A shallow equipment tray hangs from the front posts of a 19-inch rack. Design the bracket that joins the right end of its deck to the right post.

Positions in mm: x from the rack's middle, y rearward from the post's front face, z up from the rack screw's axis.

- Post: inner edge at x 225, one M6 screw at x 232.55. The rack unit is 44.45 high, with the screw at mid height.
- Deck: 1.9 thick, underside at z −12.85, side edge at x 220.85 from y 10 to 80. A flange hangs down at its rear, its inner face at y 78.2.
- The deck's front 10 mm is wider, to x 224, and has a lip down to z −21.7.
- Above the deck, keep x below 221.5 free for sliding plates.
- Load on this bracket: 17.5 N down, with a moment of 1.15 N·m tipping the deck's rear downward.
- A hand leaning on the deck with 100 N at x 55.5, y 39 adds 62 N down and 2.4 N·m the same way.
- Indoor use; bare metal contact with the post.
- 3,000 a year, plus 3,000 mirrored for the left.

The bracket has to get from the post's face to the deck's underside, around the wide front of the deck. One 1.9 mm HC340LA blank does it with two folds: an ear on the post, a side wall, and a foot under the deck. It is laser-cut, and the same blank folds to either hand.

The wall runs forward as an arm above the deck's wide front, clearing it by 5.5 mm. It joins the ear through a neck 24 mm high. Twisted by 1.15 N·m, the neck sees 3 × 1,150 / (24 × 1.9²) ≈ 40 MPa in shear.

With a hand on the deck the twist grows to 3.55 N·m and the shear to 3 × 3,550 / (24 × 1.9²) ≈ 123 MPa, against 340 / √3 ≈ 196 MPa for HC340LA. It takes both the height and the steel: the softest DC01 yields at 81 MPa, and a neck 13.5 mm high would see 219 MPa and bend for good. The neck's two inner corners are rounded to 1 mm. The sum leaves out the slot beside the neck, so the ear still needs a load test, with the hand's 100 N on the loaded deck.

The fold ends at x = 224.75, just inside the post's edge. The 11 × 7.5 mm slot lets the screw sit 2.5 mm to either side. It lies 2.3 mm from the fold and may flare slightly. The welded tray is powder-coated black, which would insulate the ear from the post, so the ear's rear face is masked before coating and stays bare steel.

The foot is 58 mm long and up to 20 mm wide, with room for three spot welds. Behind the wall it steps in 4.5 mm, so that the fold ends in a relief.

The part in CadQuery (millimetres):

```python
"""Right ear. Ear, side wall and foot; x = 0 is the inner face of the wall, 221.85 from the rack's middle.

y = 0 is the front of the ear, 1.9 in front of the post's face; z = 0 is its lower edge, 21.95 below the screw's axis.
Steel HC340LA; the ear's rear face is masked before powder coating.
"""

from math import radians, tan
import cadquery as cq

WIDTH = 482.4
HEIGHT = 43.9
T, BEND_R = 1.9, 1  # deck and ears, 14 gauge
DECK_Z = 11
EDGE_R = 2
RACK_HOLES = 465.1
BODY_W = 447.5  # EIA-310: walls and their folds pass the 450 between the posts
EAR_SLOT, NECK_R = (11, 7.5), 1
WALL_TOP, WALL_BACK, WALL_SLOPE, WALL_R = 40.5, 42, 55, 14  # the neck is 24 high, for a hand on the deck
WINDOW_TOP, WINDOW_BACK = 16.5, 20
FOOT_W, FOOT_BACK, RELIEF = 20, 78, 4.5
WALL_X = BODY_W / 2 - T
EAR_X = T + BEND_R
FOOT_Z = DECK_Z - T
WALL_FOOT = FOOT_Z + BEND_R
WALL_CREST = WALL_BACK - (WALL_TOP - WALL_FOOT) / tan(radians(WALL_SLOPE))
EAR_END = WIDTH / 2 - WALL_X
FOOT_OUTLINE = [(-BEND_R - x, y) for x, y in ((0, WALL_BACK), (RELIEF, WALL_BACK), (RELIEF, FOOT_BACK),
                                              (FOOT_W, FOOT_BACK), (FOOT_W, WINDOW_BACK), (0, WINDOW_BACK))]

# Ear and its fold: the front outline, cut from the bent section.
# The section ends just behind the fold, so that the wall alone shapes the arm
section = (
    cq.Workplane("XY")
    .moveTo(0, EAR_X + T)
    .lineTo(0, EAR_X)
    .tangentArcPoint((EAR_X, 0), relative=False)
    .lineTo(EAR_END, 0)
    .lineTo(EAR_END, T)
    .lineTo(EAR_X, T)
    .tangentArcPoint((T, EAR_X), relative=False)
    .lineTo(T, EAR_X + T)
    .close()
    .extrude(HEIGHT)
)
arm = (
    cq.Workplane("XZ", origin=(0, 0, WINDOW_TOP))
    .rect(EAR_X, WALL_TOP - WINDOW_TOP, centered=False)
    .extrude(-WINDOW_BACK)
)
slot = (
    cq.Workplane("XZ", origin=(RACK_HOLES / 2 - WALL_X, 0, HEIGHT / 2))
    .slot2D(*EAR_SLOT)
    .extrude(-WINDOW_BACK)
)
ear = (
    cq.Workplane("XZ", origin=(EAR_X, 0, 0))
    .rect(EAR_END - EAR_X, HEIGHT, centered=False)
    .extrude(-WINDOW_BACK)
    .edges("|Y")
    .fillet(EDGE_R)
    .union(arm)
    .edges("|Y")
    .edges(cq.selectors.BoxSelector((EAR_X - 0.1, 0, WINDOW_TOP - 0.1), (EAR_X + 0.1, WINDOW_BACK, WALL_TOP + 0.1)))
    .fillet(NECK_R)
    .cut(slot)
    .intersect(section)
)

# Wall, with the arm that runs over the window
wall = (
    cq.Workplane("YZ")
    .polyline([(WINDOW_BACK, WALL_FOOT), (WALL_BACK, WALL_FOOT), (WALL_CREST, WALL_TOP), (EAR_X, WALL_TOP),
               (EAR_X, WINDOW_TOP), (WINDOW_BACK, WINDOW_TOP)])
    .close()
    .extrude(T)
    .edges("|X")
    .edges(cq.selectors.NearestToPointSelector((T / 2, WALL_CREST, WALL_TOP)))
    .fillet(WALL_R)
    .edges("|X")
    .edges(cq.selectors.NearestToPointSelector((T / 2, WINDOW_BACK, WINDOW_TOP)))
    .fillet(EDGE_R)
)

# Fold and foot, with a round relief where the fold ends
quarter = cq.Workplane("XY", origin=(-BEND_R, WINDOW_BACK, WALL_FOOT - 2 * T)).box(
    2 * T, WALL_BACK - WINDOW_BACK, 2 * T, centered=False
)
fold = (
    cq.Workplane("XZ", origin=(-BEND_R, WINDOW_BACK, WALL_FOOT))
    .circle(BEND_R + T)
    .circle(BEND_R)
    .extrude(-(WALL_BACK - WINDOW_BACK))
    .intersect(quarter)
)
foot = (
    cq.Workplane("XY", origin=(0, 0, FOOT_Z - T))
    .polyline(FOOT_OUTLINE)
    .close()
    .extrude(T)
    .edges("|Z and (not >X)")
    .fillet(EDGE_R)
)

result = ear.union(wall).union(fold).union(foot)
```
